- Base plate of a loudspeaker module that snaps on an electronics grid and carries an upright drum.
- Datum: the plane of the module's socket mouths, under its middle; x along the module. The plane lies on the grid's surface, or 7.2 mm higher for each layer of modules beneath.
- The drum weighs under 50 g and is 53 mm across, its centre at z 41.8. Its hollow foot ends in a tenon 21 mm in x and 10 mm in y, which enters from z 6.8 down to z 5.4. Two wires come down through it.
- Children will lift the module by the drum.
- Two studs with 3 mm tails at x ±28 clamp the plate between z 4.8 and 6.8.
- Each also clamps a solder tag, 5.2 mm wide and 0.3 mm thick, with its eye at x ±12.
- A tray below offers windows 4 mm wide at x ±17.5, their top edge at z 4, in a wall 8.9 mm from the centreline.
- Yearly need: 20,000.

The drum is tall and will be used as a handle, so its foot needs a socket and not just a glued butt joint. A rectangular opening of 21.1 x 10.1 mm takes the tenon with 0.05 mm a side. It sets the drum square and leaves a thin film for glue. ABS glues well, and injection moulding gives the opening its close fit every time.

The opening goes right through the 2 mm plate, so the loudspeaker's wires drop through it and turn outward under the plate to the tags' eyes, 1.45 mm beyond its ends. On each side 3.7 mm of plate remains. The tenon stops 0.6 mm above the underside, so the tags can run in under its ends.

The plate is 68.6 x 17.6 mm with round ends. Two 3.1 mm holes take the stud tails, and shallow seats hold the tags in line. Four stiff hooks catch in the tray's windows with 0.4 mm barbs, which reach 0.3 mm past the wall's inner face.

The model, in build123d:

```python
"""Speaker face."""

import functools
import math
from collections import namedtuple
from build123d import *

BORE_DRAFT = 0.6
PLAY = 0.2  # a side, between mouldings
PITCH = 28
PEG_D = 3.8
LAYER = 7.2
SOCKET_H = 4.8
FLANGE_T = 0.4
SNAP_HOLE = 3.1
TOP = LAYER - FLANGE_T
MODULE_L = 71
MODULE_W = 20
TRAY_RIM = 1.1
FACE_INSET = 1.2
HOOK_W = 3.4
HOOK_T = 1
HOOK_TIP = 2.6
BARB = 0.3
WINDOW_TOP = 4
PROP_T = 1.2
BAR_HOOKS_X = 17.5
STRIP_T = 0.3
TAG_D = 5.2
TAG_LENGTH = 16
NECK_W = 21
TENON = 5
BASE = (Align.CENTER, Align.CENTER, Align.MIN)


def post(d, z0, z1, mode=Mode.ADD, draft=BORE_DRAFT):
    """A round boss or cored hole, d across at z0, that narrows toward z1."""
    end = d / 2 - abs(z1 - z0) * math.tan(math.radians(draft))
    radii = (d / 2, end) if z1 > z0 else (end, d / 2)
    with Locations((0, 0, min(z0, z1))):
        if draft:
            Cone(*radii, abs(z1 - z0), align=BASE, mode=mode)
        else:
            Cylinder(d / 2, abs(z1 - z0), align=BASE, mode=mode)


def disc(d, z0, z1, mode=Mode.ADD):
    post(d, z0, z1, mode, draft=0)


def slab(x0, x1, y0, y1, z0, z1, mode=Mode.ADD):
    with Locations(((x0 + x1) / 2, (y0 + y1) / 2, (z0 + z1) / 2)):
        Box(abs(x1 - x0), abs(y1 - y0), abs(z1 - z0), mode=mode)


def rise(sketch, z0, z1, mode=Mode.ADD, draft=0):
    """Extrudes a sketch from z0 to z1, narrowing by the draft."""
    faces = [Pos(0, 0, z0) * (face if face.normal_at().Z * (z1 - z0) > 0 else -face) for face in sketch.faces()]
    extrude(faces, amount=abs(z1 - z0), taper=draft, mode=mode)


def bar_plan(inset=0):
    with BuildSketch() as s:
        SlotOverall(MODULE_L - 2 * inset, MODULE_W - 2 * inset)
    return s.sketch


def edge_hooks(width, x):
    return [Rot(0, 0, turn) * Pos(side * x, width / 2) for turn in (0, 180) for side in (-1, 1)]


Footprint = namedtuple("Footprint", "plan snaps pegs hooks props aim", defaults=((), None))
PEG_ROOM = PEG_D + 0.8
BAR = Footprint(bar_plan, [(-PITCH, 0), (PITCH, 0)], [(0, 0)], edge_hooks(MODULE_W, BAR_HOOKS_X), [(0, side * (PEG_ROOM + PROP_T) / 2) for side in (-1, 1)], (0, 0))


def tags(foot):
    """The place of the solder tag under each snap."""
    return [Location((x, y), math.degrees(math.atan2(foot.aim[1] - y, foot.aim[0] - x))) for x, y in foot.snaps] if foot.aim else []


def face_plate(foot):
    """The plate with its hooks, rivet holes and tag seats. The hooks are stiff: the tray's wall gives."""
    rise(foot.plan(FACE_INSET), SOCKET_H, TOP)
    with BuildSketch() as seat:
        SlotCenterPoint((TAG_LENGTH / 2, 0), (TAG_LENGTH, 0), TAG_D + PLAY)
    for place in tags(foot):
        rise(place * seat.sketch, SOCKET_H, SOCKET_H + STRIP_T, Mode.SUBTRACT)
    outer, inner, barb, catch = -FACE_INSET, -FACE_INSET - HOOK_T, BARB - TRAY_RIM, WINDOW_TOP - PLAY
    with BuildSketch(Plane.YZ) as section:
        Polygon((inner, HOOK_TIP), (outer, HOOK_TIP), (barb, catch - 0.4), (barb, catch), (outer, catch), (outer, SOCKET_H), (inner, SOCKET_H), align=None)
    for place in foot.hooks:
        extrude(place * section.sketch, amount=HOOK_W / 2, both=True)
    with Locations(*foot.snaps):
        disc(SNAP_HOLE, SOCKET_H, TOP, Mode.SUBTRACT)


@functools.cache
def make_speaker_face():
    with BuildPart() as p:
        face_plate(BAR)
        slab(-NECK_W / 2 - 0.05, NECK_W / 2 + 0.05, -TENON - 0.05, TENON + 0.05, SOCKET_H, TOP, Mode.SUBTRACT)
    return p.part


result = make_speaker_face()
```
